This piece joins a toy quadcopter's steel rotor shaft to its removable propeller. Zero is the top of the shaft's collar, up positive.

- Shaft above the collar: 1.96 mm diameter, 4.0 mm long.
- Collar: 3.2 mm diameter, 0.8 mm thick. A fixed tube end, 7.3 mm across, lies level with its underside and must not be touched.
- The propeller's underside rests at +4.7 mm. Its socket is 4.1 mm in diameter with two flats 3.2 mm apart, and 4.5 mm deep.
- One 1.4 x 5 mm thread-forming screw holds the propeller; its head bears at +10.4 mm.
- Load: 0.6 N upward pull, 6 mN m running, 8.5 mN m if the rotor is blocked, up to 6,700 rpm.
- Fitted to the shaft for good; the propeller may be changed several times.
- Quantity: 240,000 a year.

The shaft is too thin to take the screw, so this piece takes it and drives the propeller as well. Acetal is tough enough for a press fit and for a screw that forms its own thread.

The bore is 1.88 mm, 0.08 mm under the shaft, for a firm press fit. A shoulder stops on the collar, which sets the propeller's height without a gauge. A skirt reaches 0.5 mm down round the collar and stays 0.3 mm above the fixed tube.

The neck widens upward to 5.2 mm, where the propeller rests. Above it a 4 mm spigot with flats 3.1 mm apart drives the propeller; 8.5 mN m across flats 2.5 mm wide is a couple of only 3.4 N. The screw hole starts at 1.15 mm and is 4.3 mm deep, with a 0.7 mm floor between it and the shaft bore. The mould parts where the propeller rests, at +4.7 mm, the widest place.

CAD program (CadQuery, mm):

```python
"""Propeller seat. The dark neck under the propeller; it is pressed home on the shaft's collar.
The top of that collar, the brief's zero, lies at z = 40.8 here; up is +z."""

import cadquery as cq

DRAFT = 1.0
PILOT = {1.4: 1.15, 1.7: 1.4, 2: 1.7}  # mouths of the cored holes for thread-forming screws
NECK_TOP = 40
SHAFT_D = 1.96
SHAFT_Z = (12.7, 44.8)
COLLAR_D = 3.2
COLLAR_H = 0.8
SEAT_D, SEAT_Z, KEY_D, KEY_FLATS, KEY_H = 5.2, NECK_TOP + 0.3, 4, 3.1, 4.5
HUB_Z = 45.5


def pilot(screw, mouth, floor):
    """The cored hole that a screw of that size forms its thread in."""
    return cq.Workplane("XY", origin=(0, 0, mouth)).circle(PILOT[screw] / 2).extrude(floor - mouth, taper=0.55)


def turned(profile):
    """A solid of revolution about z from (radius, z) corners."""
    return cq.Workplane("XZ").polyline(profile).close().revolve(360, (0, 0), (0, 1))


def drive_key():
    """The spigot with two flats that turns the propeller."""
    hub = cq.Workplane("XY", origin=(0, 0, HUB_Z))
    flats = hub.rect(8, KEY_FLATS).extrude(KEY_H, taper=0.6)
    return hub.circle(KEY_D / 2).extrude(KEY_H, taper=0.6).intersect(flats)


bore, collar, shoulder, floor = SHAFT_D / 2 - 0.04, COLLAR_D / 2 + 0.05, NECK_TOP + COLLAR_H, SHAFT_Z[1] + 0.2

result = (
    cq.Workplane("XY", origin=(0, 0, HUB_Z))
    .circle(SEAT_D / 2)
    .extrude(SEAT_Z - HUB_Z, taper=DRAFT)
    .union(drive_key())
    .cut(turned([(0, SEAT_Z), (collar, SEAT_Z), (collar, shoulder), (bore + 0.2, shoulder), (bore, shoulder + 0.2), (bore, floor), (0, floor)]))
    .cut(pilot(1.4, HUB_Z + KEY_H, HUB_Z + 0.2))
)
```
